The robot's main key switch sits under the lower deck and faces backward, so that staff can reach it through a hole in the rear bumper. It needs a bracket.

Coordinates in mm from the drive axle's middle on the floor, x forward, y left, z up:

- Deck underside: z 243, with two 4.5 mm holes at x −210, y 145 and 175. Screws come from above, and nobody can hold a nut below.
- Switch axis: y 160, z 148, along x. Its 22 mm barrel must end at x −276. Its mounting face is 52 mm ahead of that, at x −224, and the switch goes in from the front.
- Switch ears: 64 × 24, holes at y 160 ± 26, for M4.
- A caster arm swings below, and over it slides the rear bumper's carrier, a flat plate with its top at z 127. Keep above that.

Staff press the key with up to 30 N while turning it. The switch weighs 120 g. Indoors, 300 off per year.

A key pressed 95 mm below the deck makes this a small cantilever, and what the user notices is give. Steel bends a third as much as aluminium of the same gauge, so it is 1.9 mm DC01, laser cut, bent once, tumbled and zinc plated.

The L is 68 mm wide, 2 mm more than the switch's ears on each side. A 26 mm flange lies against the deck, and the leg reaches down to z 131, 4 mm above the bumper's carrier. Pressing with 30 N puts 2.85 N m on the row of deck holes. There 57 mm of width is left, and the stress is 83 MPa against at least 140 for the steel.

The barrel passes a 23 mm hole. All four screw points are 5.4 mm holes for M4 clinch nuts, so the deck screws go in from above and the switch screws from the front without a spanner behind.

The part in FreeCAD (millimetres):

```python
"""Switch bracket."""

import math

import FreeCAD as App
import Part
from FreeCAD import Vector

GAUGE_14 = 1.9
CLINCH = {4: (5.4, 7.9), 5: (6.4, 8.7)}  # shank, body
REAR = -274
SWITCH_Y = 160
SWITCH_Z = 148
SERVICE_X = REAR - 2
DECK_Z = 243
SWITCH_BARREL, SWITCH_HOLES = 52, [(26, 0), (-26, 0)]
SWITCH_X = SERVICE_X + SWITCH_BARREL - GAUGE_14
SWITCH_BOLTS = [(SWITCH_X + 16, SWITCH_Y + s * 15) for s in (1, -1)]
X = Vector(1, 0, 0)
Z = Vector(0, 0, 1)


def pierce(shape, points, way, d, reach=10):
    """Through holes along way at each point."""
    return shape.cut([Part.makeCylinder(d / 2, 2 * reach, p - way * reach, way) for p in points])


def folded(x, y, top, bottom, width, t):
    """The section of a folded strip, its outer faces at x and top; the inside radius is t."""
    bend = Vector(x + 2 * t, y, top - 2 * t)
    diagonal = Vector(-math.sqrt(0.5), 0, math.sqrt(0.5))

    a = Vector(x + width, y, top)
    b = Vector(bend.x, y, top)
    c = Vector(x, y, bend.z)
    d = Vector(x, y, bottom)
    e = Vector(x + t, y, bottom)
    f = Vector(x + t, y, bend.z)
    g = Vector(bend.x, y, top - t)
    h = Vector(x + width, y, top - t)

    curves = [
        Part.LineSegment(a, b),
        Part.Arc(b, bend + diagonal * (2 * t), c),
        Part.LineSegment(c, d),
        Part.LineSegment(d, e),
        Part.LineSegment(e, f),
        Part.Arc(f, bend + diagonal * t, g),
        Part.LineSegment(g, h),
        Part.LineSegment(h, a),
    ]
    return Part.Face(Part.Wire([curve.toShape() for curve in curves]))


SWITCH_AT = Vector(SWITCH_X + GAUGE_14, SWITCH_Y, SWITCH_Z)

section = folded(SWITCH_X, SWITCH_Y - 34, DECK_Z, SWITCH_Z - 17, 26, GAUGE_14)
bracket = section.extrude(Vector(0, 2 * 34, 0))
bracket = pierce(bracket, [SWITCH_AT], X, 23)
bracket = pierce(bracket, [SWITCH_AT + Vector(0, x, y) for x, y in SWITCH_HOLES], X, CLINCH[4][0])
bracket = pierce(bracket, [Vector(x, y, DECK_Z - GAUGE_14) for x, y in SWITCH_BOLTS], Z, CLINCH[4][0])

result = bracket
Part.show(result)
```
